Between the air cylinder and the magnet chamber of a small gripper, this part guides a moving stem and seals both sides. Datum: middle of its underside, z up; mm.
- Barrel: bore 20.6 up to z 8, with a recess 22.4 x 1.1 at the foot. Air enters through a 1 mm hole at z 7.
- Below lies the housing's flat face, with an 18 x 16 opening.
- Stem: 7.97 diameter, stroke 10, running in a bought sintered bush, 8 x 10 x 6.
- Seals: O-rings 8 x 1.5 on the stem and 18 x 1.5 in the barrel.
- The piston comes down to z 10.5. A carrier with a strong magnet pack comes up to z -1 and must not be attracted.
- Air at up to 10 bar presses the part down with 283 N.

Every feature is round and shares one axis, so the part is turned. Spigot, bush seat and both seal grooves come from one chucking, which keeps the stem central in the barrel. Brass C360 is non-magnetic, as the nearby magnet requires, and cuts freely.

A flange, 22.2 x 0.95, lies in the barrel's recess with 0.15 of play and is trapped by the housing, so it needs no screws. The 20.52 body ends at z 5.8, below the air hole. Above it a 17 hub leaves a ring-shaped space for the air and rises to z 10, which gives the bush its full 6 of seat and clears the piston by 0.5.

The stem seal sits below the bush in a groove of 10.6 diameter. It is squeezed by only 12 %, since it slides. The outer ring does not move and is squeezed by 20 % in a groove of 18.2.

CAD program (build123d, mm):

```python
"""Stem guide. Closes the cylinder below. Origin in the middle of its underside."""

import math
from build123d import *

POINT = 118  # angle of a drill's point
MOUTH = 0.2  # chamfer at a hole's mouth
END_BORE = 20.6
SPIGOT_D = END_BORE - 0.08  # the body, which slides into the barrel
RING_GROOVE_D, RING_GROOVE_W = 18.2, 2  # squeezes a 1.5 cord by 20 %
EDGE = 0.3  # chamfer on edges that are handled or led in
FLANGE_SEAT_D, FLANGE_SEAT_DEPTH = 22.4, 1.1
FLANGE_D, FLANGE_T = FLANGE_SEAT_D - 0.2, FLANGE_SEAT_DEPTH - 0.15
GUIDE_BODY_H, GUIDE_H = 5.8, 10  # the air enters above the body
GUIDE_RING_AT = 3.6
GUIDE_HUB_D = 17
BUSH_D, BUSH_L = 10, 6  # its seat is H7
GLAND_BORE, GLAND_D, GLAND_AT = 8.2, 10.6, 2  # stem seal, outboard of the bush; squeezes its cord by 12 %
FOOT = (Align.CENTER, Align.CENTER, Align.MIN)


def point_of(diameter):
    """Length of a drill's point."""
    return diameter / 2 / math.tan(math.radians(POINT / 2))


def hole(*steps, mouth=MOUTH, flat=False):
    """A hole down from z = 0, in steps of (diameter, depth), with a chamfered mouth and a drill's point."""
    first, last = steps[0][0] / 2, steps[-1]
    outline, top = [(0, 0)] + [(first + mouth, 0)] * bool(mouth), mouth
    for diameter, depth in steps:
        outline += [(diameter / 2, -top), (diameter / 2, -depth)]
        top = depth
    with BuildPart() as room:
        with BuildSketch(Plane.XZ):
            Polygon(*(outline + [(0, -last[1] - (0 if flat else point_of(last[0])))])[::-1], align=None)
        revolve(axis=Axis.Z)
    return room.part


def ring(outer, inner, width):
    """A ring about z, its middle at z = 0."""
    with BuildPart() as band:
        Cylinder(outer / 2, width)
        Cylinder(inner / 2, width, mode=Mode.SUBTRACT)
    return band.part


def rim(part, diameter, z):
    """The round edges of that diameter at that height."""
    return part.edges().filter_by(GeomType.CIRCLE).filter_by(lambda e: abs(e.radius - diameter / 2) < 1e-3 and abs(e.arc_center.Z - z) < 1e-3)


with BuildPart() as guide:
    Cylinder(FLANGE_D / 2, FLANGE_T, align=FOOT)
    Cylinder(SPIGOT_D / 2, GUIDE_BODY_H, align=FOOT)
    Cylinder(GUIDE_HUB_D / 2, GUIDE_H, align=FOOT)
    chamfer(rim(guide, SPIGOT_D, GUIDE_BODY_H) + rim(guide, GUIDE_HUB_D, GUIDE_H), EDGE)
    with Locations((0, 0, GUIDE_RING_AT)):
        add(ring(END_BORE, RING_GROOVE_D, RING_GROOVE_W), mode=Mode.SUBTRACT)
    with Locations((0, 0, GUIDE_H)):
        add(hole((BUSH_D, BUSH_L), (GLAND_BORE, GUIDE_H), mouth=EDGE, flat=True), mode=Mode.SUBTRACT)
    chamfer(rim(guide, GLAND_BORE, 0), EDGE)
    with Locations((0, 0, GLAND_AT)):
        Cylinder(GLAND_D / 2, RING_GROOVE_W, mode=Mode.SUBTRACT)

result = guide.part
```
